- Purpose: in a robot's elbow, tool hoses pass along the forearm's roll axis while motor leads roll round the same axis outside them. This part keeps the two apart.
- Datum: a shoulder in the fixed rear ring, z = 0, with z running toward the forearm.
- Rear ring: bore 54 mm, from z = 0 to 12. The part is held here.
- Turning gear and shaft: bore 55 mm, from z = 145 to 204. They turn ±150° at up to 410°/s, and the part's far end is steadied in them.
- Forearm: a face at z = 204, with a 51 mm hole.
- Clear passage inside: 50 mm.
- It is slid in from the rear, through the gear.
- Warmth: up to 40 K above the temperature of assembly.
- Quantity: 4,000 a year.

Only 5 mm of diameter lies between the 50 mm passage and the 55 mm bore, and the far end rubs on a turning shaft. Acetal runs dry on steel and is kind to hoses. I start from tube with a 50 mm bore and turn only the outside, press seat and journal in one chucking, so the two run true to each other.

The body is 54.1 mm across: 0.1 mm of press in the rear ring, and a wall of about 2 mm. The last 12 mm are 54.7 mm, a journal with 0.3 mm of play. Forty degrees of warming grow it by 54.7 × 0.00011 × 40 = 0.24 mm, so it stays free. The slimmer body behind it does not touch the gear.

The tube is 203 mm long and ends 1 mm short of the forearm. Warming takes 0.9 mm of that.

The model, in CadQuery:

```python
"""Guide tube. The shoulder in the rear ring, the brief's z = 0, lies at z = 69 here."""

import cadquery as cq

LEAD_IN = 0.5
TOOL_BORE = 50
START = 69
GUIDE_TUBE = [(54.1, 260), (54.7, 272)]  # steps of (diameter, up to z); pressed into the bore ring; its far end runs in the roll shaft, with play for its warmth

(d1, step), (d2, end) = GUIDE_TUBE
r1, r2, bore = d1 / 2, d2 / 2, TOOL_BORE / 2
edge = min(LEAD_IN, 0.8 * (r2 - r1))  # chamfer on the low step

result = (
    cq.Workplane("XZ")
    .polyline([
        (bore, START),
        (r1 - LEAD_IN, START),
        (r1, START + LEAD_IN),
        (r1, step),
        (r2 - edge, step),
        (r2, step + edge),
        (r2, end - LEAD_IN),
        (r2 - LEAD_IN, end),
        (bore, end),
    ])
    .close()
    .revolve(360, (0, 0, 0), (0, 1, 0))
)
```
